Where a 14 mm stirrer shaft passes a bioreactor's lid, this part holds the still half of the face seal and clamps the bearing housing onto the lid; it is tightened from below with 15 N m. In heights from the lid's top face, a 30.2 mm bore runs from the lid's underside at -11 up to 5 mm inside the housing, an M30 x 1 thread follows to 12.5, and leakage past the seal must reach a drain hole in the housing at 3.5, whatever angle the part stops at. The ceramic seat, 24.9 mm across, 16 mm in the bore and 8 mm long with its own O-ring, runs with its lower face at -13 under 39 N from below and must come out by hand; port fittings begin 32 mm from the axis, culture at up to 0.5 bar and 121 °C steam reach the underside, and 300 are needed a year.

One turned 316L piece can clamp, centre and seal. Its 36 mm flange pulls up under the lid while its M30 x 1 thread pulls the housing down: 15 / (0.2 x 0.030) = 2,500 N. Two flats 32 mm apart on the flange take a thin spanner.

A 30.1 mm spigot fills the lid's bore and enters the housing by 2 mm, so it lines the two up. Its groove squeezes a 2 mm O-ring to 1.6 mm. Between that groove and the seat's pocket the wall is only 1 mm. The clamping force pulls it with 2,500 / 82 = 30 MPa, but the lid bears on the flange about 3 mm further out, and this lever bends the wall as well. Taking all the bending alone, the wall would see 6 x 2,500 x 3 / 82 = 550 MPa, far past 316L's yield. Once its skin gives, the flange takes over as a ring: 2,500 x 3 / 2π = 1,200 N mm on a plastic section modulus of 8.7 mm³ (at the flats) makes 140 MPa, and 316L yields at about 160 MPa at 121 °C. So it holds, but with little to spare: 15 N m is a limit, not a starting point.

The 25 mm pocket backs the seat at -5 mm. Behind it the bore is 19 mm, which leaves 1.5 mm of the seat's back showing all round, enough to push it out.

From 2 to 5 mm the outside is cut back to 28.4 mm. This makes a ring channel fed by two 2 mm holes, so leakage finds the housing's drain at any angle.

The model, in FreeCAD:

```python
"""Seat holder."""

import FreeCAD as App
import Part
from FreeCAD import Vector

EDGE = 0.5
UNDERCUT = 0.8
PLAY = 0.1  # of a spigot in its bore
SQUEEZE, GROOVE_W = 0.8, 1.4  # an O-ring's fitted height and its groove's width, in cords
PLATE_T = 11
CENTRE_HOLE = 30.2
FINE_THREAD = (30, 1)
WEEP_D = 2
WEEP_Z = 3.5
WEEP_W = 3
PILOT_TOP_Z, FOOT_THREAD_Z = WEEP_Z - WEEP_W / 2, WEEP_Z + WEEP_W / 2
HOLDER_D, HOLDER_T, HOLDER_FLATS = 36, 2.5, 32  # a thin spanner screws the holder into the pinned housing, with 15 N m
HOLDER_BORE, HOLDER_TOP_Z, HOLDER_RING, HOLDER_RING_Z = 19, 11, (26.5, 2), -8.7  # the seat is pushed out through the bore
SEAT_D = 25
SEAT_H = 8
SEAL_Z = -13


def section(*points):
    """The half section through (radius, height) points."""
    corners = [Vector(r, 0, z) for r, z in points]
    return Part.Face(Part.makePolygon(corners + corners[:1]))


def groove(bore, ring, z):
    """Points of an O-ring's groove in a spigot that enters this bore."""
    skin, root, half = (bore - PLAY) / 2, bore / 2 - SQUEEZE * ring[1], GROOVE_W * ring[1] / 2
    return [(skin, z - half), (root, z - half), (root, z + half), (skin, z + half)]


def flanged(flange_d, flange_t, hole, ring, ring_z, top):
    """Points of what enters the plate from below: a flange, and a spigot with an O-ring groove."""
    rim, skin, foot = flange_d / 2, (hole - PLAY) / 2, -PLATE_T - flange_t
    return [(rim - EDGE, foot), (rim, foot + EDGE), (rim, -PLATE_T), (skin, -PLATE_T), *groove(hole, ring, ring_z), (skin, top)]


def threaded(thread, relief_z, thread_z, top):
    """Points of a relief and the thread above it."""
    r = thread[0] / 2
    return [(r - UNDERCUT, relief_z), (r - UNDERCUT, thread_z), (r, thread_z), (r, top - UNDERCUT), (r - UNDERCUT, top)]


def flats(across, low, high):
    """What two flats take away."""
    return Part.makeCompound([
        Part.makeBox(across, 2 * across, high - low, Vector(x, -across, low))
        for x in (-1.5 * across, across / 2)
    ])


foot, floor = -PLATE_T - HOLDER_T, SEAL_Z + SEAT_H
outside = flanged(HOLDER_D, HOLDER_T, CENTRE_HOLE, HOLDER_RING, HOLDER_RING_Z, PILOT_TOP_Z) + threaded(FINE_THREAD, PILOT_TOP_Z, FOOT_THREAD_Z, HOLDER_TOP_Z)
profile = section(*outside, (HOLDER_BORE / 2, HOLDER_TOP_Z), (HOLDER_BORE / 2, floor), (SEAT_D / 2, floor), (SEAT_D / 2, foot + 2 * EDGE), (SEAT_D / 2 + EDGE, foot))
holder = profile.revolve(Vector(0, 0, 0), Vector(0, 0, 1), 360)
holder = holder.cut(flats(HOLDER_FLATS, foot, -PLATE_T))
weep = Part.makeCylinder(WEEP_D / 2, HOLDER_D, Vector(0, -HOLDER_D / 2, WEEP_Z), Vector(0, 1, 0))
holder = holder.cut(weep)

result = holder
Part.show(result)
```
